- Links a servo motor's stator housing to its rear section, and carries rear bearing, brake and connector.
- Datum: face on the stator housing; distances run rearward.
- Stator housing: 70 square and ribbed outside, and the shield carries its outline on; bore 57 H7; M3 threads on a 66.5 circle, 20° either side of horizontal.
- Winding ends: 51 across, to 4.
- Bearing 10 x 26 x 8: from 12 to 20.
- Brake: 44 across, from 20, pressing on the outer ring; three M3 on a 35 circle at 30°, 150° and 270°.
- Rear housing: bore 57 H7, from 28; four M3 on a 75 circle at 45°.
- Resolver carrier: bore 54 H6, seat at 36; three M3 on a 49.5 circle at 30°, 150° and 270°.
- Connector: axis at 14.5, seat 34 above the shaft, pilot 17, M3 holes 19.8 apart. Brake leads and a 3.2 cable reach it from behind.
- An earth lug needs an M3 thread.
- Loads: 25 N radial, 133 N rearward, 2.5 N m.
- IP65; 400 a year.

Bearing, brake and resolver all depend on one axis. I turn the shield from 6061-T6 bar, with the 26 H7 seat and the 53.98 centring step open to the same side, so one set-up can make both.

A 3 mm wall, from 9 to 12, stops the bearing's outer ring. The brake recess ends at 19.7, so the brake body lands on the ring at 20 and clamps it, with 0.3 mm to spare over the shield.

In front of the wall, a 52.5 mm room takes winding ends and wiring. A curved window 6.4 mm wide lets the leads through the wall, and a 17 mm well takes them up to the connector. A 6 mm gate in the centring step passes the resolver's cable.

Both registers are 5 mm long with O-ring grooves. Ribs are milled over the first 20 mm, and a smooth band follows.

CAD program (FreeCAD, mm):

```python
"""Rear shield. Z runs rearward from the face on the stator housing, and Y points up.

A name that ends in _X is a distance behind the motor's mounting face, which lies 124 mm ahead of z = 0.
"""

import math
import FreeCAD as App
import Part
from FreeCAD import Vector

FRAME, CORNER_D = 70, 87
HALF = FRAME / 2
SHIELD_X = 124
BAND_X = 144
REAR_X = 152
RIBBED_L = BAND_X - SHIELD_X
SHIELD_L = REAR_X - SHIELD_X
LEAD_IN, EDGE = 0.5, 0.3
SIDE_GROOVES = [(5.5, 9.7, 2.6), (13.8, 18.4, 4.3)]
FLAT_HALF, FLAT_H = 19.7, 34  # the flats at top and bottom lie 1 mm under the corner fins
CORNER_GROOVE = (FLAT_HALF, 24.3, 6.5)
FIN_OUT, BOSS_R, TIP_R = 25.8, 4, 0.5
NOTCH_R = 2.1  # a 4 mm cutter follows the same outline on the rear shield
BOLT_CIRCLE = 75
SCREW_CIRCLE, SCREW_ANGLE = 66.5, 20
M3 = 3
M3_PITCH = 0.5
M3_CLEAR = 3.4
CBORE_D = 5.9
TAP_DEEP, TAP_SHORT, DRILL_PAST = 9, 6.5, 2
SHIELD_CBORE_DEPTH = 5
REAR_BORE = 57
REGISTER_L = 5
REGISTER_PLAY = 0.03
ROOM_D = 52.5
GROOVE_W = 2
GROOVE_DEPTH = 1.15
GROOVE_FROM = (REGISTER_L - GROOVE_W) / 2
REAR_BEARING = (10, 26, 8, 15.1)
REAR_BEARING_X = 136
BRAKE_X = REAR_BEARING_X + REAR_BEARING[2]
WALL_X, WALL_BORE, CLAMP_GAP = 133, 20, 0.3
BRAKE_D = 44
BRAKE_CIRCLE = 35
BRAKE_ANGLES = (30, 150, 270)
WINDOW_R, WINDOW_W, WINDOW_ARC, GATE_W, WELL_D, WELL_FLOOR = 23, 6.4, 28, 6, 17, 20
EARTH_R = 21
EARTH_ANGLE = 210
CENTRING_D = 54
CENTRING_L = 3
CENTRING_PLAY = 0.02
CARRIER_TAP = 10
CENTRING_END_X = REAR_X + REGISTER_L + CENTRING_L
CARRIER_CIRCLE = 49.5
PLUG_X = 138.5
FOOT_HOLES = 19.8


def polar(r, angle):
    return r * math.cos(math.radians(angle)), r * math.sin(math.radians(angle))


def circle_of(d, angles):
    return [polar(d / 2, a) for a in angles]


CORNERS = circle_of(BOLT_CIRCLE, (45, 135, 225, 315))
SIDE_SCREWS = circle_of(SCREW_CIRCLE, [a + s * SCREW_ANGLE for a in (0, 180) for s in (-1, 1)])
BRAKE_SCREWS = circle_of(BRAKE_CIRCLE, BRAKE_ANGLES)
CARRIER_SCREWS = circle_of(CARRIER_CIRCLE, BRAKE_ANGLES)
EARTH_SCREW = polar(EARTH_R, EARTH_ANGLE)
FOOT_SCREWS = [(a * FOOT_HOLES / 2, b * FOOT_HOLES / 2) for a in (-1, 1) for b in (-1, 1)]


def facing(z):
    """A placement at z that looks forward, with the piece's Y."""
    return App.Placement(Vector(0, 0, z), App.Rotation(Vector(0, 1, 0), 180))


def half_section(points):
    """A face to revolve about Z, from (radius, z) corners."""
    corners = [Vector(r, 0, z) for r, z in points]
    return Part.Face(Part.makePolygon(corners + corners[:1]))


def register(bore, z, way):
    """Outline of a sealed register for that bore, from its shoulder at z to its tip."""
    r, root = (bore - REGISTER_PLAY) / 2, bore / 2 - GROOVE_DEPTH
    steps = [(r, 0), (r, GROOVE_FROM), (root, GROOVE_FROM), (root, GROOVE_FROM + GROOVE_W), (r, GROOVE_FROM + GROOVE_W),
             (r, REGISTER_L - LEAD_IN), (r - LEAD_IN, REGISTER_L)]
    return [(radius, z + way * along) for radius, along in steps]


def pad(d, z, height):
    """Outline of a round step that stands on a register's tip and ends at z."""
    return [(d / 2, z - height), (d / 2, z - EDGE), (d / 2 - EDGE, z)]


def tapped(placement, points, depth):
    """Blind M3 holes under that placement: the thread, and the tap drill beyond it."""
    core = (M3 - M3_PITCH) / 2
    section = half_section([(0, 0), (M3 / 2, 0), (M3 / 2, -depth), (core, -depth), (core, -depth - DRILL_PAST),
                            (0, -depth - DRILL_PAST - core * math.tan(math.radians(20)))])
    hole = section.revolve(Vector(0, 0, 0), Vector(0, 0, 1), 360)
    return [hole.transformed((placement * App.Placement(Vector(x, y, 0), App.Rotation())).toMatrix()) for x, y in points]


def mirrored(points):
    """The same places on a plane that looks forward."""
    return [(-x, y) for x, y in points]


def half_side(face, grooves):
    """Lines and arcs from the middle of the right side, at x = face, up to the screw boss."""
    k = TIP_R * (1 - math.sqrt(0.5))
    start = (face, 0)
    steps = []
    for low, high, depth in grooves:
        r = (high - low) / 2
        centre = HALF - depth + r
        steps += [
            [(face, low - TIP_R)],
            [(face - k, low - k), (face - TIP_R, low)],
            [(centre, low)],
            [(centre - r, low + r), (centre, high)],
            [(HALF - TIP_R, high)],
            [(HALF - k, high + k), (HALF, high + TIP_R)],
        ]
        face = HALF

    # outer fin, then the notch that runs into the boss
    boss = Vector(CORNERS[0][0], CORNERS[0][1], 0)
    rise = FIN_OUT + NOTCH_R - boss.y
    notch = boss + Vector(math.sqrt((BOSS_R + NOTCH_R) ** 2 - rise ** 2), rise, 0)
    to_boss = (boss - notch).normalize()
    middle = notch + (to_boss + Vector(0, -1, 0)).normalize() * NOTCH_R
    touch = notch + to_boss * NOTCH_R
    steps += [
        [(HALF, FIN_OUT - TIP_R)],
        [(HALF - k, FIN_OUT - k), (HALF - TIP_R, FIN_OUT)],
        [(notch.x, FIN_OUT)],
        [(middle.x, middle.y), (touch.x, touch.y)],
    ]

    pieces = []
    for step in steps:
        if math.dist(start, step[-1]) > 1e-6:  # the shallow groove has no straight walls
            pieces.append([start, *step])
        start = step[-1]
    return pieces


def ribbed_outline():
    """The housing profile: fins at the sides, a flat top and bottom, and a screw boss in each corner."""
    side = half_side(HALF, [*SIDE_GROOVES, CORNER_GROOVE])
    upper = [[(y, x) for x, y in piece] for piece in half_side(FLAT_H, [CORNER_GROOVE])]
    boss = [side[-1][-1], polar(BOLT_CIRCLE / 2 + BOSS_R, 45), upper[-1][-1]]
    edges = []
    for sx in (1, -1):
        for sy in (1, -1):  # the underside is like the top
            for piece in [*side, boss, *upper]:
                points = [Vector(sx * x, sy * y, 0) for x, y in piece]
                curve = Part.LineSegment(*points) if len(points) == 2 else Part.Arc(*points)
                edges.append(curve.toShape())
    return Part.Face(Part.Wire(Part.sortEdges(edges)[0]))


def window_outline(z):
    """A slot with round ends along an arc about Z, centred on +Y."""
    low, high = 90 - WINDOW_ARC / 2, 90 + WINDOW_ARC / 2
    inner, outer = WINDOW_R - WINDOW_W / 2, WINDOW_R + WINDOW_W / 2

    def at(r, angle):
        return Vector(*polar(r, angle), z)

    low_end = at(WINDOW_R, low) + Vector(*polar(WINDOW_W / 2, low - 90), 0)
    high_end = at(WINDOW_R, high) + Vector(*polar(WINDOW_W / 2, high + 90), 0)
    arcs = [
        Part.Arc(at(outer, low), at(outer, 90), at(outer, high)),
        Part.Arc(at(outer, high), high_end, at(inner, high)),
        Part.Arc(at(inner, high), at(inner, 90), at(inner, low)),
        Part.Arc(at(inner, low), low_end, at(outer, low)),
    ]
    return Part.Face(Part.Wire([arc.toShape() for arc in arcs]))


def rear_shield_section():
    """Both registers and the carrier's centring, then brake recess, bearing seat and wiring room; z = 0 is the face on the stator housing."""
    brake, seat, end = BRAKE_D / 2, REAR_BEARING[1] / 2, CENTRING_END_X - SHIELD_X
    floor, shoulder, wall = BRAKE_X - CLAMP_GAP - SHIELD_X, REAR_BEARING_X - SHIELD_X, WALL_X - SHIELD_X
    outside = [*register(REAR_BORE, 0, -1)[::-1], (CORNER_D / 2, 0), (CORNER_D / 2, SHIELD_L), *register(REAR_BORE, SHIELD_L, 1),
               *pad(CENTRING_D - CENTRING_PLAY, end, CENTRING_L)]
    inside = [(brake + EDGE, end), (brake, end - EDGE), (brake, floor), (seat + LEAD_IN, floor), (seat, floor - LEAD_IN), (seat, shoulder),
              (WALL_BORE / 2, shoulder), (WALL_BORE / 2, wall), (ROOM_D / 2, wall), (ROOM_D / 2, -REGISTER_L)]
    return outside + inside


wall, end = WALL_X - SHIELD_X, CENTRING_END_X - SHIELD_X
top = App.Placement(Vector(0, FLAT_H, PLUG_X - SHIELD_X), App.Rotation(Vector(1, 0, 0), -90))

shield = half_section(rear_shield_section()).revolve(Vector(0, 0, 0), Vector(0, 0, 1), 360)
shield = shield.common(Part.makeBox(FRAME, FRAME, 4 * SHIELD_L, Vector(-HALF, -HALF, -2 * SHIELD_L)))

# the housing's ribs run on, up to the smooth band
ribs = ribbed_outline().extrude(Vector(0, 0, RIBBED_L))
shield = shield.cut(Part.makeCylinder(CORNER_D, RIBBED_L).cut(ribs))

# the connector's seat crosses the band
shield = shield.cut(Part.makeBox(2 * FLAT_HALF, HALF - FLAT_H, SHIELD_L, Vector(-FLAT_HALF, FLAT_H, RIBBED_L)))

# window for the brake's and resolver's leads
shield = shield.cut(window_outline(wall).extrude(Vector(0, 0, SHIELD_L)))

# the feedback cable's gate through the centring
shield = shield.cut(Part.makeBox(GATE_W, WINDOW_W, CENTRING_L,
                                 Vector(-GATE_W / 2, CENTRING_D / 2 - WINDOW_W / 2, end - CENTRING_L)))

# well under the connector
shield = shield.cut(Part.makeCylinder(WELL_D / 2, FLAT_H - WELL_FLOOR,
                                      Vector(0, WELL_FLOOR, PLUG_X - SHIELD_X), Vector(0, 1, 0)))

holes = tapped(top, FOOT_SCREWS, TAP_SHORT)
for x, y in SIDE_SCREWS:  # screws into the stator housing
    holes.append(Part.makeCylinder(M3_CLEAR / 2, SHIELD_L, Vector(x, y, 0)))
    holes.append(Part.makeCylinder(CBORE_D / 2, SHIELD_CBORE_DEPTH, Vector(x, y, SHIELD_L - SHIELD_CBORE_DEPTH)))
for x, y in BRAKE_SCREWS:
    holes.append(Part.makeCylinder(M3_CLEAR / 2, SHIELD_L, Vector(x, y, 0)))
holes += tapped(App.Placement(Vector(0, 0, SHIELD_L), App.Rotation()), CORNERS, TAP_DEEP)
holes += tapped(App.Placement(Vector(0, 0, end), App.Rotation()), CARRIER_SCREWS, CARRIER_TAP)
holes += tapped(facing(wall), mirrored([EARTH_SCREW]), TAP_SHORT)
for hole in holes:
    shield = shield.cut(hole)

result = shield.removeSplitter()
Part.show(result)
```
